A worm opens and closes the finger of a robot's claw. Design the toothed piece that turns the worm's motion into the finger's swing.

The datum is the finger's pivot, y forward along the finger, x outward. The worm's axis runs parallel to y at x = -37.5. It has module 1.25, one right-hand start, 20 mm pitch diameter and a 3.6° lead angle. With the finger straight ahead, a gap of the worm faces the pivot.

The finger's two links, 5 mm thick, lie on either side of your part, between cheeks 24.4 mm apart. Pins of 5 mm m6 join all three at the pivot and at (0, 16). The finger swings 17° inward and 73° outward. A fixed block's nearest corner is 29.6 mm from the pivot, toward the worm, and a fixed 5 mm pin crosses the gap at (22, -8).

The torque is 22 N m, at most 30. Grease, dust, some rain. 60 a year.

The worm's distance leaves a pitch radius of 27.5 mm, so the full wheel would have 44 teeth. A 90° swing needs only part of it. I keep about 18 teeth, from 48° on one side of the worm to 101° on the other, which covers 17° and 73° with teeth to spare.

At 30 N m a tooth carries 1.1 kN. A sector without a throat touches the worm almost at a point, so soft steel would wear. I hob it from 16MnCr5 and case-harden the teeth. They are twisted to the worm's lead and have 0.25 mm of backlash. One tooth stands square to the worm when the finger is straight.

The width is 14 mm: with two links that makes 24 mm and leaves 0.4 mm between the cheeks. The tips reach 28.75 mm, inside the block's 29.6. On the outer side the part is cut flat at x = 5.5, so the fixed pin passes at every angle. Both holes are 4.97 mm for a press fit, with 3 mm of metal to the nearest edge.

CAD program (build123d, mm):

```python
"""Lower sector."""

import math
from functools import cache
from build123d import *

Z = Vector(0, 0, 1)
WORM_MODULE, WORM_D, SECTOR_TEETH, SECTOR_W = 1.25, 20, 44, 14
SECTOR_BACKLASH = 0.25
WORM_LEAD = math.pi * WORM_MODULE
LEAD_ANGLE = math.degrees(math.atan(WORM_MODULE / WORM_D))
DOG_AT = 16
PIN_SEAT = 4.97
UP_FROM = (Align.CENTER, Align.CENTER, Align.MIN)


def rods(points, way, d, length, mode=Mode.ADD):
    with Locations(*[Plane(p, z_dir=way).location for p in points]):
        Cylinder(d / 2, length, align=UP_FROM, mode=mode)


def holes(points, way, d, depth):
    rods(points, way, d, depth, Mode.SUBTRACT)


@cache
def sector_blank():
    """About its pivot, z; the link runs along +y and the teeth face -x."""
    tip = (SECTOR_TEETH / 2 + 1) * WORM_MODULE
    with BuildPart() as blank:
        with BuildSketch():
            Circle(tip)
            Polygon((-40, 21.5), (-40, -40), (5.5, -40), (5.5, 21.5), align=None, mode=Mode.INTERSECT)
        extrude(amount=SECTOR_W / 2, both=True)
        holes([(0, y, -SECTOR_W / 2) for y in (0, DOG_AT)], Z, PIN_SEAT, SECTOR_W)
    return blank.part


def worm_sector(first_gap):
    pitch = SECTOR_TEETH * WORM_MODULE / 2
    base, involute = pitch * math.cos(math.radians(20)), lambda a: math.tan(a) - a
    flank = []
    for r in (pitch - 1.25 * WORM_MODULE, pitch, pitch + 1.2 * WORM_MODULE):
        a = (WORM_LEAD / 2 + SECTOR_BACKLASH) / 2 / pitch - involute(math.radians(20)) + involute(math.acos(base / r))
        flank.append((r * math.cos(a), r * math.sin(a)))
    twist = math.degrees(SECTOR_W / 2 * math.tan(math.radians(LEAD_ANGLE)) / pitch)
    with BuildSketch() as section:
        with BuildLine():
            ThreePointArc(*flank)
            ThreePointArc(*[(x, -y) for x, y in flank])
            for x, y in (flank[0], flank[-1]):
                Line((x, y), (x, -y))
        make_face()
    gap = Solid.make_loft([Pos(0, 0, s * SECTOR_W / 2) * Rot(0, 0, s * twist) * section.face().outer_wire() for s in (-1.1, 1.1)], ruled=True)
    with BuildPart() as sector:
        add(sector_blank())
        with PolarLocations(0, SECTOR_TEETH, first_gap):
            add(gap, mode=Mode.SUBTRACT)
    return sector.part


@cache
def make_lower_sector():
    return worm_sector(180 / SECTOR_TEETH)


result = make_lower_sector()
```
